Background: a small aluminium earth lug holds twisted copper wires in its bore, and two screws clamp them from above. The lug stands outdoors on a cable termination.

Requirements:
- Fit a tapped M5 × 0.5 hole. The thread begins 7 mm above the bore's floor and ends at the lug's top, 11 mm above it.
- Press the wires with about 2 kN, at a tightening torque of 2 Nm.
- The wires end up 3.3 mm high or more. At that height all the force must still go through the tip, not the head.
- Turn with a common socket.
- Start easily in the fine thread.
- 60,000 a year.

The head must never land on the lug, or it would take the force off the wires. With the tip 3.3 mm above the floor, a 9 mm shank puts the underside of the head at 12.3 mm, 1.3 mm clear of the top.

At 2 Nm the screw presses with 2/(0.2 × 0.005) = 2 kN. Four millimetres of wall give eight turns to carry it.

As the head only passes torque, it can be small: a 6 mm hexagon, 2 mm high. It takes less than one wire diameter of length to form, so a single blow makes it. Brass C260 is ductile enough for that and for rolling the thread, and tin protects it against the aluminium. A 0.5 mm chamfer at the tip, one pitch, helps it start.

The part in build123d (millimetres):

```python
"""Earth screw."""

from build123d import *

HEAD_AF = 6
HEAD_H = 2
SCREW_D, SCREW_PITCH, SCREW_L = 5, 0.5, 9  # tightened to 2 Nm, with the heads still clear of the barrel
STANDING = (Align.CENTER, Align.CENTER, Align.MIN)

with BuildPart() as screw:
    Cylinder(SCREW_D / 2, SCREW_L, align=STANDING)
    chamfer(screw.edges().sort_by(Axis.Z)[0], SCREW_PITCH)
    with BuildSketch(Plane.XY.offset(SCREW_L)):
        RegularPolygon(HEAD_AF / 2, 6, major_radius=False)
    extrude(amount=HEAD_H)

result = screw.part
```
